This is the lid on a humanoid robot's head. A technician takes it off to reach the camera and its cable through an opening of 112 x 129 mm in the top of the inner head shell. The head is 192 mm wide and 152 deep, and its top lies 122 mm above the axis on which it nods. The inner shell's surface lies 2.4 mm inside that outline.

In its back face, 104 mm above the axis and 40 mm to each side of the middle, are two posts for 2.9 mm tapping screws. Side trims begin about 72 mm from the middle, and in front the lid must stay at least 90 mm above the axis, clear of the camera. It is painted and takes only knocks and hands. We build 200 heads a year.

At 200 a year a mould for one lid does not pay, so it is printed from PA12 powder, which is tough enough for a cover that comes off often, and then painted.

It follows the head's outline at 2.3 mm thickness, except at its front and back ends, which leaves 0.1 mm over the top of the inner shell. The lid is up to 138 mm wide. It covers the opening with 13 mm to spare on each side and keeps a visible gap to the side trims.

It runs over the whole top and down the front and back to 98 mm above the axis. The two turned-down ends hold it fore and aft, so it drops on from above and needs only the two screws in the back, where they are not seen from the front.

Both ends are thinned from the inside to 1.9 mm, which leaves 0.5 mm at each. The lid measures 148.2 mm between its ends and the inner shell 147.2 mm, but each is a powder print that may be 0.4 mm out over that length. The worst pair takes 0.8 mm of the 1 mm and still goes together. With ends of 2.3 mm there would be only 0.2 mm in all, and many lids would bind. The inner faces of the ends are masked when the lid is painted, since paint would fill that room. The screws draw the back end up to the inner shell, so on a finished head the room lies in front.

The model, in build123d:

```python
"""Crown."""

import math
from functools import cache
from typing import NamedTuple
from build123d import *

CLEARANCE = {2: 2.4, 2.9: 3.4, 3: 3.4, 4: 4.5, 5: 5.5, 6: 6.6}
CAP_HEAD = {2: 3.8, 2.9: 5.5, 3: 5.5, 4: 7, 5: 8.5, 6: 10}
FLAT_HEAD = {3: 6.72, 4: 8.96}
ADD, CUT, KEEP = Mode.ADD, Mode.SUBTRACT, Mode.INTERSECT
BEHIND = (0, 1, 0)
ALONG = {"x": Plane.YZ, "y": Plane.XZ, "z": Plane.XY}


def frame(origin, z, x=None):
    return Location(Plane(origin=origin, z_dir=z, x_dir=x))


def chain(ends):
    """A face from (start, middle of an arc or None, end) of each corner, joined by lines."""
    edges = []
    for (a, middle, b), (c, _, _) in zip(ends, ends[1:] + ends[:1]):
        edges += [Edge.make_three_point_arc(a, middle, b)] if middle is not None else []
        edges += [Edge.make_line(b, c)] if (c - b).length > 1e-5 else []
    face = Face(Wire(edges))
    return face if face.normal_at().Z > 0 else -face


def outline(*points):
    """A polygon of (u, v), or (u, v, radius) where the corner is round."""
    ends = []
    for before, here, after in zip(points[-1:] + points[:-1], points, points[1:] + points[:1]):
        p = Vector(*here[:2])
        if len(here) == 2:
            ends.append((p, None, p))
            continue
        a, b = (Vector(*before[:2]) - p).normalized(), (Vector(*after[:2]) - p).normalized()
        half = math.acos(a.dot(b)) / 2
        ends.append((p + a * (here[2] / math.tan(half)), p + (a + b).normalized() * (here[2] / math.sin(half) - here[2]), p + b * (here[2] / math.tan(half))))
    return chain(ends)


def both_sides(*half):
    """The points of an outline's right half, then their mirror images."""
    return (*half, *((-p[0], *p[1:]) for p in half[::-1] if p[0]))


def prism(along, sketch, start, end):
    """along "x": the sketch is (y, z); "y": (x, z); "z": (x, y); or a place, along whose z it runs."""
    plane = ALONG[along] if isinstance(along, str) else Plane(along)
    way = -plane.z_dir if along == "y" else plane.z_dir
    return Solid.extrude((plane * sketch).translate(way * start), way * (end - start))


def slab(along, sketches, start, end, mode=ADD):
    add([prism(along, s, start, end) for s in (sketches if isinstance(sketches, list) else [sketches])], mode=mode)


def spun(*points):
    """(diameter, z) or (diameter, z, radius), revolved about z."""
    return Solid.revolve(Plane.XZ * outline(*[(p[0] / 2, *p[1:]) for p in points]), 360, Axis.Z)


def bore(places, *points):
    """Holes of a section (diameter, z) from the top down, at each place."""
    tool = spun((0, points[0][1]), *points, *([(0, points[-1][1])] if points[-1][0] else []))
    add([tool.moved(p) for p in places], mode=CUT)


def facing(way, *points):
    return [frame(p, way) for p in points]


class Screws(NamedTuple):
    """A set of screws. Each place lies under a head (on top of a flat one), its z out of the work; grip is what the shank passes before the thread."""
    head: str
    d: float
    length: float
    grip: float
    places: list

    def moved(self, by):
        return self._replace(places=[by * p for p in self.places])

    def seen_from(self, place):
        return self.moved(place.inverse())


def clear(s, sunk=0, past=0.01):
    """Clearance holes, countersunk for flat heads; sunk: how far a counterbore or a deep countersink runs up from the head."""
    hole, head = CLEARANCE[s.d], CAP_HEAD[s.d] + 1
    top = [(FLAT_HEAD[s.d] + 2 * sunk + 0.6, sunk + 0.3), (hole, (hole - FLAT_HEAD[s.d]) / 2)] if s.head == "Flat" else [(head, sunk), (head, 0), (hole, 0)] if sunk else [(hole, 0.01)]
    bore(s.places, *top, (hole, -s.grip - past))


def ruled(along, *sections):
    """A solid with straight sides through (sketch, station) pairs."""
    way = Vector(*(float(along == a) for a in "xyz"))
    return Solid.make_loft([(ALONG[along] * s).translate(way * at).outer_wire() for s, at in sections], ruled=True)


HEAD_FRONT = -82
HEAD_BACK = 70
HEAD_HALF = 96
HEAD_LOW = 20
HEAD_HIGH = 122
TRIM_T = 2.3
END_T = 1.9      # the turned-down ends, thinner for 0.5 of room at each over the inner shell; no paint on their inner faces
CROWN_SCREWS = Screws("Tapping", 2.9, 9.5, TRIM_T + 0.1, facing(BEHIND, *[(x, HEAD_BACK, 104) for x in (-40, 40)]))      # the crown is the head's service lid


@cache
def head(inset, end=None):
    """What lies so far inside the head's outline; end: how far in its front and back faces lie, if not as far."""
    end = end or inset
    def rim(x, z):
        x, low, high = HEAD_HALF - inset - x, HEAD_LOW + inset + z, HEAD_HIGH - inset - z
        return outline(*both_sides((x - 2, low, 30 - inset), (x, high - 19, 12 - inset), (x - 19, high, 12 - inset)))

    return ruled("y", (rim(13, 5), HEAD_FRONT + end), (rim(0, 0), HEAD_FRONT + 20 + inset / 3), (rim(0, 0), 28), (rim(16, 9), HEAD_BACK - end))


def trim(field, front, back):
    with BuildPart() as part:
        add(head(0) - head(TRIM_T, END_T))
        slab("y", field, front, back, KEEP)
    return part.part


blank = trim(outline(*both_sides((65, 98, 10), (69, 116), (69, 130))), -100, 100)
with BuildPart() as part:
    add(blank)
    clear(CROWN_SCREWS)

result = part.part
```
